Under a robot vacuum, a frame round the brush roller keeps the roller in place and lets rug edges slip past. The owner takes it off by hand to clear hair. Datum: floor under the roller's axis, at the robot's centreline; x right, y forward, z up.

The roller is 40 mm thick, from x −65 to 67, with its axis at z 20, and must touch the floor. Its right bearing (11 mm across, x 77.2 to 82.2) sits in a slot that is open below and to the right; you close both. The hood's lower edge is at z 5.5. The hood has ledges, 13 mm wide, at x ±42, with their tops at z 17 and edges at y ±25.5. A rubber lip is glued on behind the roller, at z 3.5, y −21.5 to −16.5.

The floor cover round you opens from x −88 to 88 and y −29 to 29, with 4 mm slots at x ±20 and ±58 on to y 38. Its underside is at z 8, and sills push with up to 34 N. Yearly: 200,000.

It must come off by hand many times, so it clips on. One ABS moulding gives a 2 mm plate with four snap arms. Each arm is 11 mm wide, 1.3 mm thick and 11.5 mm high, with a barb that overhangs by 0.6 mm. Letting go strains it by 1.5 × 1.3 × 0.6 / 11.5² = 0.9%, which ABS stands. The barbs have sloping faces, so a firm pull frees them.

The plate lies from z 3.5 to 5.5, which gives the rubber lip its seat. Its window is 29.2 mm wide. The roller is 27.6 mm wide at that height, so 0.8 mm stays free on each side.

At the right a narrow finger rises to z 14.5 and carries the bearing from below. A wall behind it, 0.3 mm off the bearing's ring, keeps the roller in its drive.

Anything that passes under the cover is lower than 8 mm. Four ribs in the cover's slots slope from z 3.5 up to 9 and lift the guard over it.

The ribs also pass a sill's push of 34 N to the hood. They reach back to y 24.1, 0.2 mm ahead of the hood's front wall (y 23.9), and meet it while the rear barbs still overlap their ledges by 0.55 − 0.2 = 0.35 mm. Ribs that end 0.7 mm ahead of the wall leave the push to the two front arms alone: at 2 × 2200 × 11 × 1.3³ × 0.5 / (4 × 11.5³) = 9 N these have bent by 0.5 mm, and the rear barbs slip off.

CAD program (FreeCAD, mm):

```python
"""Roller guard. The origin lies on the floor, 10 mm behind the roller's axis: y here is the brief's y plus 10."""

import math
import FreeCAD as App
import Part
from FreeCAD import Vector

R = 175
DRAFT = 0.6  # degrees, on all that is deeper than 3 along the pull
LEAN = math.tan(math.radians(DRAFT))
SHUT = 4  # degrees, on the edges of openings along which the mould's halves shut on each other
SHUT_LEAN = math.tan(math.radians(SHUT))
BARB, BARB_RAMP = 0.6, 0.5  # snap arms: overhang, and rise of the face that lets go
ROLLER_Y, ROLLER_D = 10, 40
ROLLER_Z = ROLLER_D / 2
HOOD_LEFT, HOOD_RIGHT, HOOD_R, HOOD_FOOT = -69, 75.5, 22, 5.5
DECK_PIVOT = (60, 17)
IDLE_BEARING = (5, 11, 5)
IDLE_X = 77.2
CLIP_X, CLIP_W, SOLE = 42, 11, (HOOD_LEFT, 85, -17.5, 37.5)
SKID_X, SKID_TIP = (20, 58), (47, 9)


def block(x0, x1, y0, y1, z0, z1):
    return Part.makeBox(x1 - x0, y1 - y0, z1 - z0, Vector(x0, y0, z0))


def along_x(*points):
    """The outline through (y, z), drawn from x = -R to R."""
    corners = [Vector(-R, y, z) for y, z in points]
    return Part.Face(Part.makePolygon(corners + corners[:1])).extrude(Vector(2 * R, 0, 0))


def along_y(*points):
    """The outline through (x, z), drawn from y = -R to R."""
    corners = [Vector(x, -R, z) for x, z in points]
    return Part.Face(Part.makePolygon(corners + corners[:1])).extrude(Vector(0, 2 * R, 0))


def prism(x0, x1, y0, y1, start, end, lean=DRAFT):
    """The rectangle at start, drawn up to end; its sides lean in on the way."""
    inset = (end - start) * math.tan(math.radians(lean))
    front = along_y((x0, start), (x1, start), (x1 - inset, end), (x0 + inset, end))
    side = along_x((y0, start), (y1, start), (y1 - inset, end), (y0 + inset, end))
    return front.common(side)


def snap_root(wide, high):
    """The width at the root of an arm that is as wide as given at half its height: the mould's halves shut along its tapered sides."""
    return wide + high * SHUT_LEAN


def snap_arm(wide, high, rise=BARB_RAMP):
    """A snap arm on z = 0, whose barb overhangs toward -y from the height given; a firm pull releases it."""
    lean, crest, thick = high * LEAN, high + rise, max(1, round(high / 8.6, 1))  # so that it is strained by about 1%
    half = snap_root(wide, high) / 2
    arm = along_x((lean, 0), (0, high), (-BARB, crest), (-BARB, crest + 0.3), (0.2, crest + 2), (thick - 0.1, crest + 2), (lean + thick, 0))
    return arm.common(prism(-half, half, -5, 5, 0, crest + 3, SHUT))


def snap_window(wide, high, deep):
    """The opening through which the mould reaches the barb."""
    half = snap_root(wide, high) / 2
    return block(-half, half, -1.6, high * LEAN, -deep, 0)


def guard_clips():
    return [
        App.Placement(Vector(side * CLIP_X, ROLLER_Y + way * (HOOD_R + 3.55), HOOD_FOOT), App.Rotation(Vector(0, 0, 1), 90 - 90 * way))
        for side in (1, -1)
        for way in (1, -1)
    ]


def skid(wide, x, heel, tip, top, back=2):
    """A rib whose sole slopes up from (y, z) at the heel to the tip, so that it rides on to a step; it starts that far back from the heel."""
    flank = along_x((heel[0] - back, heel[1]), heel, tip, (tip[0], tip[1] + 1.5), (heel[0] - back, top))
    return prism(x - wide / 2, x + wide / 2, -100, 100, heel[1], top).common(flank)


low, high = HOOD_FOOT - 2, DECK_PIVOT[1] - HOOD_FOOT

guard = block(*SOLE, low, HOOD_FOOT)
rear_edge = [e for e in guard.Edges if e.CenterOfMass.y > SOLE[3] - 0.01 and e.CenterOfMass.z < low + 0.01]
guard = guard.makeChamfer(1.2, rear_edge)

opening = block(HOOD_LEFT + 3, HOOD_RIGHT - 3, ROLLER_Y - 14.6, ROLLER_Y + 14.6, low, HOOD_FOOT)
opening = opening.makeFillet(2, [e for e in opening.Edges if e.BoundBox.ZLength > 1])
guard = guard.cut(opening)

finger = IDLE_X + IDLE_BEARING[2] + 1.2
pads = [
    prism(IDLE_X + 0.6, finger, ROLLER_Y - 1.2, ROLLER_Y + 1.2, HOOD_FOOT, ROLLER_Z - IDLE_BEARING[1] / 2),  # carries the idle bearing
    prism(finger - 1, finger + 1, ROLLER_Y - 4.5, ROLLER_Y + 4.5, HOOD_FOOT, ROLLER_Z - 3.8),  # bears on its outer ring and keeps the roller in its drive
]
for x in SKID_X:
    for side in (1, -1):
        pads.append(skid(2.2, side * x, (SOLE[3] - 0.9, low), SKID_TIP, SKID_TIP[1] + 1.5, 2.5))  # pushed by a sill, they meet the hood before the rear barbs slip off

arm, window = snap_arm(CLIP_W, high), snap_window(CLIP_W, high, 2)
windows = []
for clip in guard_clips():
    pads.append(arm.transformed(clip.toMatrix()))
    windows.append(window.transformed(clip.toMatrix()))

guard = guard.cut(windows).multiFuse(pads).removeSplitter()

result = guard
Part.show(result)
```
